Design the shaft of a 450 W servo motor, 3000 rpm at most. Stations are mm behind the mounting face; minus is in front.

- Coupling end: 19 h6, 40 long, tip at −58; key 5 × 5 × 25; M5 end thread, 12 deep.
- Lip seal for a 30 mm shaft: −5.5 to 1.5.
- Front bearing, 30 × 62 × 16: 7 to 23, put on from the front, its inner ring held both ways.
- Rotor core, bore 32, pressed on from the rear: 42 to 82, with a 3 mm ring of the same bore at each end.
- Rear bearing, 20 × 47 × 14: 112 to 126.
- Encoder hub, bore 10 H7, on a shim seated at 136.5, held by an M4 screw in the shaft's end.

The tip carries 490 N across and 98 N along the axis; peak torque is 8.92 N·m. We build 20,000 a year.

Parts arrive from both ends, so the diameters step down both ways from a 36 mm collar between the front bearing and the rotor. The collar stops the bearing on one side and the front ring on the other. A circlip groove in front of the bearing holds its inner ring the other way.

I turn it from C45 bar, mill the keyway, induction-harden the seal track, and grind the track and the fits between centres so that they share one axis. The highest bending stress is at the 19 mm shoulder: 490 N × 40 mm gives 29 MPa, and a 1 mm fillet limits the notch effect. C45 carries that without hardening.

The seal track is 29.95, so the bearing passes over it freely to its 30.01 journal. At 3000 rpm it runs at 4.7 m/s, where a lip seal needs 55 HRC; unhardened C45 stays below 25 HRC, so the lip would wear a groove and leak. The track is therefore induction-hardened to 55 HRC from −5.5 to 1.5, at least 0.3 mm deep after grinding, and plunge-ground, which leaves no spiral marks to carry oil past the lip. The core seat is 32.04, a press fit in the 32 bore. The rear journal is 20.01 against a 26 mm collar. The encoder stub is 9.98, a sliding fit; its play adds no run-out, because the disc is centred after the hub is clamped. Centre cones at both threaded ends serve the grinding.

CAD program (CadQuery, mm):

```python
"""Shaft."""

from math import radians, tan
import cadquery as cq

LEAD_IN = 0.5
FRONT_BEARING = (30, 62, 16)  # 6206
FRONT_BEARING_AT = 7
FRONT_BEARING_END = FRONT_BEARING_AT + FRONT_BEARING[2]
REAR_BEARING = (20, 47, 14)  # 6204
REAR_BEARING_AT = 112
REAR_BEARING_END = REAR_BEARING_AT + REAR_BEARING[2]
SHEET_T, SHEETS = 0.5, 80
STACK = SHEET_T * SHEETS
STACK_FRONT = 42
STACK_REAR = STACK_FRONT + STACK
SHAFT_TIP, SHAFT_D, SHAFT_END_L, SHAFT_FILLET = -58, 19, 40, 1  # shaft end 19 h6
KEY_W, KEY_L, KEY_DEPTH, KEY_AT = 5, 25, 3, -41.5  # DIN 6885 A 5 x 5 x 25
KEYWAY_W = 4.97  # P9
END_TAP_DEPTH = 12  # M5
SEAL_TRACK_D = 29.95  # the bearing passes over it; induction-hardened to 55 HRC from -5.5 to 1.5, then plunge-ground
FRONT_JOURNAL, REAR_JOURNAL = FRONT_BEARING[0] + 0.01, REAR_BEARING[0] + 0.01  # ground within k6
CIRCLIP_GROOVE_D = 28.6
CIRCLIP_GROOVE_W = 1.6
COLLAR_D, CORE_SEAT_D, CORE_PRESS, REAR_COLLAR_D = 36, 32, 0.04, 26
RING_T = 3
NOSE_D, STUB_D, STUB_PLAY, STUB_AT, SHAFT_REAR = 14, 10, 0.02, 136.5, 143
STUB_TAP_DEPTH = 8  # M4


def section(points):
    """Half of a round piece, from corners (r, z), ready to revolve about z."""
    return cq.Workplane("XZ").polyline(points).close()


def pin(d, start, end, taper=0.0):
    """A round that narrows from d at z = start toward z = end."""
    small = d / 2 - abs(end - start) * tan(radians(taper))
    return section([(0, start), (d / 2, start), (small, end), (0, end)]).revolve(360, (0, 0, 0), (0, 1, 0))


def tap_drill(d):
    return {2.5: 2.05, 3: 2.5, 4: 3.3, 5: 4.2, 6: 5}[d]


PITCH = {2.5: 0.45, 3: 0.5, 4: 0.7, 5: 0.8, 6: 1}
TAP_RUN_OUT = 2.5  # pitches of drilled hole under the thread


def tapped_hole(d, mouth, depth):
    """A blind thread from z = mouth, with the drilled hole and the drill's point under it; depth has a sign."""
    way, core = (1 if depth > 0 else -1), tap_drill(d) / 2
    floor = mouth + depth + way * TAP_RUN_OUT * PITCH[d]
    return section([(0, mouth), (d / 2, mouth), (d / 2, mouth + depth), (core, mouth + depth), (core, floor),
                    (0, floor + way * core / tan(radians(59)))]).revolve(360, (0, 0, 0), (0, 1, 0))


def at_corner(d, z):
    """Picks the round edge of diameter d at height z."""
    return lambda e: abs(e.radius() - d / 2) < 1e-3 and abs(e.Center().z - z) < 1e-3


SHAFT_SHOULDER = SHAFT_TIP + SHAFT_END_L
COLLAR_END, CORE_SEAT_END = STACK_FRONT - RING_T, STACK_REAR + RING_T + 2
CIRCLIP_GROOVE = (FRONT_BEARING_AT - CIRCLIP_GROOVE_W + 0.05, FRONT_BEARING_AT + 0.05)
REAR_SEAT_END = REAR_BEARING_END + 0.5
SHAFT_FRONT = [(SHAFT_D / 2 - 1, SHAFT_TIP), (SHAFT_D / 2, SHAFT_TIP + 1), (SHAFT_D / 2, SHAFT_SHOULDER),
               (SEAL_TRACK_D / 2 - 0.8, SHAFT_SHOULDER), (SEAL_TRACK_D / 2, SHAFT_SHOULDER + 2), (SEAL_TRACK_D / 2, CIRCLIP_GROOVE[0]),
               (CIRCLIP_GROOVE_D / 2, CIRCLIP_GROOVE[0]), (CIRCLIP_GROOVE_D / 2, CIRCLIP_GROOVE[1]), (FRONT_JOURNAL / 2, CIRCLIP_GROOVE[1]),
               (FRONT_JOURNAL / 2, FRONT_BEARING_END), (COLLAR_D / 2 - LEAD_IN, FRONT_BEARING_END), (COLLAR_D / 2, FRONT_BEARING_END + LEAD_IN)]
SHAFT_BACK = [(STUB_D / 2 - LEAD_IN, SHAFT_REAR), ((STUB_D - STUB_PLAY) / 2, SHAFT_REAR - LEAD_IN), ((STUB_D - STUB_PLAY) / 2, STUB_AT), (NOSE_D / 2, STUB_AT),
              (NOSE_D / 2, REAR_SEAT_END), (REAR_BEARING[0] / 2 - LEAD_IN, REAR_SEAT_END), (REAR_JOURNAL / 2, REAR_SEAT_END - LEAD_IN),
              (REAR_JOURNAL / 2, REAR_BEARING_AT), (REAR_COLLAR_D / 2 - LEAD_IN, REAR_BEARING_AT), (REAR_COLLAR_D / 2, REAR_BEARING_AT - LEAD_IN),
              (REAR_COLLAR_D / 2, CORE_SEAT_END), (CORE_SEAT_D / 2 - LEAD_IN, CORE_SEAT_END), ((CORE_SEAT_D + CORE_PRESS) / 2, CORE_SEAT_END - 1.5),
              ((CORE_SEAT_D + CORE_PRESS) / 2, COLLAR_END), (COLLAR_D / 2, COLLAR_END)]
KEY_FLOOR = cq.Plane(origin=(0, SHAFT_D / 2 - KEY_DEPTH, KEY_AT), xDir=(0, 0, 1), normal=(0, 1, 0))
CENTRE_CONE = 1  # a 60 degree centre at each end, this much wider than the thread

shaft = (
    section([(0, SHAFT_TIP), *SHAFT_FRONT, *reversed(SHAFT_BACK), (0, SHAFT_REAR)])
    .revolve(360, (0, 0, 0), (0, 1, 0))
    .edges("%CIRCLE").filter(at_corner(SHAFT_D, SHAFT_SHOULDER)).fillet(SHAFT_FILLET)
    .edges("%CIRCLE").filter(at_corner(NOSE_D, REAR_SEAT_END)).fillet(1)
    .edges("%CIRCLE").filter(at_corner(REAR_COLLAR_D, CORE_SEAT_END)).fillet(1)
)
keyway = cq.Workplane(KEY_FLOOR).slot2D(KEY_L, KEYWAY_W).extrude(KEY_W)

result = (
    shaft.cut(keyway)
    .cut(tapped_hole(5, SHAFT_TIP, END_TAP_DEPTH))
    .cut(tapped_hole(4, SHAFT_REAR, -STUB_TAP_DEPTH))
    .cut(pin(5 + CENTRE_CONE, SHAFT_TIP, SHAFT_TIP + 2, 30))
    .cut(pin(4 + CENTRE_CONE, SHAFT_REAR, SHAFT_REAR - 2, 30))
)
```
